The moving half of a drone's arm hinge grips the arm tube and turns in a fork.

Datum: the fork's web face on the tube's axis; x outward, y toward the hinge pin.

- Tube: carbon, 30 mm outside, 27 inside, with a 4.1 mm hole in its side at x 34 on the -y side. It must come out for repair but never turn or slide.
- Fork: jaws 36 mm apart and 18 mm deep. Leave 0.4 mm of vertical play.
- Hinge pin: 7.95 mm at x 8, y 25. Behind the pin the web is recessed 3.5 mm, so nothing there may lie more than 11.5 mm from the pin's axis.
- Lock: a 60 degree cone, 8 mm at its foot, rises from below at x 8, y -25. It pushes up with 1.6 kN and inward with 1.9 kN.
- Rotor thrust: 147 N upward at x = 605.
- Leads run through the tube. A bush in its end guards them; the bush's flange, 29 mm across and 1.8 mm thick, must lie inside the socket's mouth.

Left and right arms are mirror images, two of each per craft, 4,000 sockets a year.

Seen along the arm, every job fits one section: a ring for the tube between two 6 mm fins for pin and lock. That suits an extrusion in 6061, sawn to 46 mm and milled.

It is 35.6 mm high, which leaves the 0.4 mm. The tube enters 44 mm and stops on a narrow shoulder, 2 mm inside the mouth. A 2 mm slit on the pin's side lets two M4 screws clamp it. The slit ends short of the mouth, which stays a closed ring where the thrust's 89 N m reaches the fork. An M4 screw at x 34 stands in the tube's hole and stops it from turning or sliding.

On the lock's side the wall is solid out to y = -21.5 and carries the cone's push from fin to fin. The lock's seats lie 0.3 mm farther out than its axis, so tightening draws the socket home. Both fins have a seat, so the same piece turned over fits the left arms. The fins are cut away where they carry nothing.

CAD program (FreeCAD, mm):

```python
"""Arm socket."""

import math

import FreeCAD as App
import Part
from FreeCAD import Vector

SOCKET_FLOAT = 0.4
TUBE_D, TUBE_BORE = 30, 27
TUBE_SCREW_U = 34
TUBE_SCREW_L = 8
TUBE_SCREW_R = TUBE_BORE / 2 + TUBE_SCREW_L
FRAME_GAP = 46
CLEAR = {3: 3.4, 4: 4.5, 5: 5.5, 6: 6.6, 8: 8.5, 12: 12.5}
HINGE_U = 8
HINGE_V = 25
HINGE_PIN_D = 8
FORK_GAP = 36
SOCKET_L, SOCKET_H, SOCKET_HALF, SOCKET_FIN, SOCKET_RING, SOCKET_LIP = 46, FORK_GAP - SOCKET_FLOAT, 33, 6, 18, (29.2, 2)
SOCKET_SLIT, SLIT_SAW, SLIT_END, SOCKET_SCREWS = 2, 63, (28, 45), [(31, 22), (41, 22)]  # the slit stops short of the mouth, which stays a closed ring
SOCKET_TRIMS = [(20, -TUBE_SCREW_R), (27, 27)]  # beyond these corners the fins carry nothing
LOCK_PIN = 8
LOCK_CONE = 30
LOCK_DRAW = 0.3
LOCK_HOLE = 4

X, Y, Z = Vector(1, 0, 0), Vector(0, 1, 0), Vector(0, 0, 1)


def socket_section():
    """A ring between two fins; the thick wall on the lock's side carries the cone's push from fin to fin."""
    top = SOCKET_H / 2
    inner = top - SOCKET_FIN
    ring_y = math.sqrt(SOCKET_RING**2 - inner**2)
    points = [
        (ring_y, inner),
        (SOCKET_HALF, inner),
        (SOCKET_HALF, top),
        (-SOCKET_HALF, top),
        (-SOCKET_HALF, inner),
        (-TUBE_SCREW_R, inner),
        (-TUBE_SCREW_R, -inner),
        (-SOCKET_HALF, -inner),
        (-SOCKET_HALF, -top),
        (SOCKET_HALF, -top),
        (SOCKET_HALF, -inner),
        (ring_y, -inner),
    ]
    sides = Part.makePolygon([Vector(0, y, z) for y, z in points])
    ring = Part.Arc(Vector(0, ring_y, -inner), Vector(0, SOCKET_RING, 0), Vector(0, ring_y, inner)).toShape()
    return Part.Face(Part.Wire(sides.Edges + [ring]))


LOCK_SEAT = (HINGE_U + LOCK_DRAW, -HINGE_V)

lip, shoulder = SOCKET_LIP[0] / 2, SOCKET_LIP[1]
socket = socket_section().extrude(X * SOCKET_L)
socket = socket.cut(Part.makeCylinder(lip, SOCKET_L, Vector(0, 0, 0), X))
socket = socket.cut(Part.makeCylinder(TUBE_D / 2, SOCKET_L - shoulder, Vector(shoulder, 0, 0), X))
socket = socket.cut(Part.makeCone(TUBE_D / 2, TUBE_D / 2 + 0.5, 0.5, Vector(SOCKET_L - 0.5, 0, 0), X))

u, v = SLIT_END
slit = Part.makeCylinder(SLIT_SAW / 2, SOCKET_SLIT, Vector(u, v, -SOCKET_SLIT / 2))
slit = slit.fuse(Part.makeBox(SOCKET_L, SLIT_SAW, SOCKET_SLIT, Vector(u, v - SLIT_SAW / 2, -SOCKET_SLIT / 2)))
socket = socket.cut(slit.removeSplitter())

for u, v in SOCKET_TRIMS:
    corner = Vector(u, v if v > 0 else v - SOCKET_HALF, -FRAME_GAP / 2)
    socket = socket.cut(Part.makeBox(SOCKET_L, SOCKET_HALF, FRAME_GAP, corner))

socket = socket.cut(Part.makeCylinder(HINGE_PIN_D / 2, FRAME_GAP, Vector(HINGE_U, HINGE_V, -FRAME_GAP / 2)))

for side in (1, -1):  # a seat in each fin, for left and right
    seat = Vector(*LOCK_SEAT, side * SOCKET_H / 2)
    cone_height = LOCK_PIN / 2 / math.tan(math.radians(LOCK_CONE))
    socket = socket.cut(Part.makeCylinder(LOCK_HOLE / 2, SOCKET_H / 2, seat, Z * -side))
    socket = socket.cut(Part.makeCone(LOCK_PIN / 2, 0, cone_height, seat, Z * -side))

socket = socket.cut(Part.makeCylinder(4 / 2, TUBE_SCREW_R, Vector(TUBE_SCREW_U, 0, 0), Y * -1))

for u, v in SOCKET_SCREWS:
    socket = socket.cut(Part.makeCylinder(CLEAR[4] / 2, SOCKET_H, Vector(u, v, 0), Z))
    socket = socket.cut(Part.makeCylinder(4 / 2, SOCKET_H, Vector(u, v, 0), Z * -1))

result = socket.removeSplitter()
Part.show(result)
```
